A drone's landing gear is built of 10 mm aluminium tubes that meet at right angles in eight places. Each joint is made of two pieces, put on from either side of the tubes; this is one of them. Datum: where the tube axes cross.

- One tube runs through. The other ends 5.5 mm from the datum.
- The ending tube has a 3 mm hole right through, 15 mm from the datum, square to the plane of both tubes. Its wall is 1.5 or 2 mm thick.
- It mustn't pull out or turn. A hard landing puts up to 130 N along it.
- Tubes can't be threaded through the joint; it goes on after they are in place.
- Wet, rough ground, 0 to 50 °C.
- 3,200 pieces a year, and tooling money is short.

Tooling money suggests a single shape that mates with itself. Turned over about the ending tube's axis, each half meets its twin. A 3.2 mm clearance hole on one side then faces a 2.4 mm pilot hole on the other, so each half takes the other's tapping screw. One cavity makes all eight joints.

At 3,200 a year injection moulding pays. Glass-filled nylon is stiff enough to clamp and tough enough to take thread-forming screws. The wall round the tubes is 2.2 mm. The pilot boss reaches 7 mm from the tubes' middle plane for thread, while the clearance boss reaches only 3 mm.

A 2.8 mm peg stands 1.5 mm into the tube's hole. The pegs of both halves share 130 N over 12.3 mm², or 10.6 MPa, and stop the tube from turning.

Each half ends 0.3 mm short of the middle plane, so the screws squeeze the tubes. The end faces and bosses have 3° of draft.

The part in CadQuery (millimetres):

```python
"""Tee half. Two like halves clamp a tube along X and a stem along Y, with a peg in the stem's end; each half takes the other's screw."""

import cadquery as cq

LEG_D = 10
TEE_WALL, TEE_HALF, TEE_STEM, TEE_GAP, TEE_BOLT, TEE_BOSS_D, TEE_SEAT, TEE_BOSS_H = 2.2, 13, 21, 0.3, 10, 6.6, 3, 7
TEE_CLEAR, TEE_PILOT, DRAFT = 3.2, 2.4, 3
TEE_BOSSES = ((1, TEE_SEAT, TEE_CLEAR), (-1, TEE_BOSS_H, TEE_PILOT))
PEG_D = 2.8
PEG_H = 1.5
PEG_STEM = 15


def rod(d, start, way, length):
    """A round boss or bore from a point."""
    return cq.Workplane(cq.Plane(origin=start, normal=way)).circle(d / 2).extrude(length)


r = LEG_D / 2 + TEE_WALL
tee = rod(2 * r, (-TEE_HALF - 1, 0, 0), (1, 0, 0), 2 * TEE_HALF + 2)
tee = tee.union(rod(2 * r, (0, 0, 0), (0, 1, 0), TEE_STEM + 1))
tee = tee.intersect(
    cq.Workplane("XY", origin=(0, 2 * r - TEE_STEM, TEE_GAP))
    .rect(2 * TEE_HALF, 4 * TEE_STEM - 4 * r)
    .extrude(2 * r, taper=DRAFT)
)

flange = TEE_BOLT + TEE_BOSS_D / 2 - 1
tee = tee.union(
    cq.Workplane("XY", origin=(0, flange / 2, TEE_GAP))
    .rect(2 * TEE_BOLT, flange)
    .extrude(TEE_WALL)
)

for side, high, hole in TEE_BOSSES:
    boss = (
        cq.Workplane("XY", origin=(side * TEE_BOLT, TEE_BOLT, TEE_GAP))
        .circle(TEE_BOSS_D / 2)
        .extrude(high - TEE_GAP, taper=DRAFT)
    )
    tee = tee.union(boss).cut(rod(hole, (side * TEE_BOLT, TEE_BOLT, 0), (0, 0, 1), high))

tee = tee.cut(rod(LEG_D, (-TEE_HALF - 1, 0, 0), (1, 0, 0), 2 * TEE_HALF + 2))
tee = tee.cut(rod(LEG_D, (0, 0, 0), (0, 1, 0), TEE_STEM + 1))
tee = tee.union(rod(PEG_D, (0, PEG_STEM, LEG_D / 2 - PEG_H), (0, 0, 1), PEG_H + 0.5))

result = tee
```
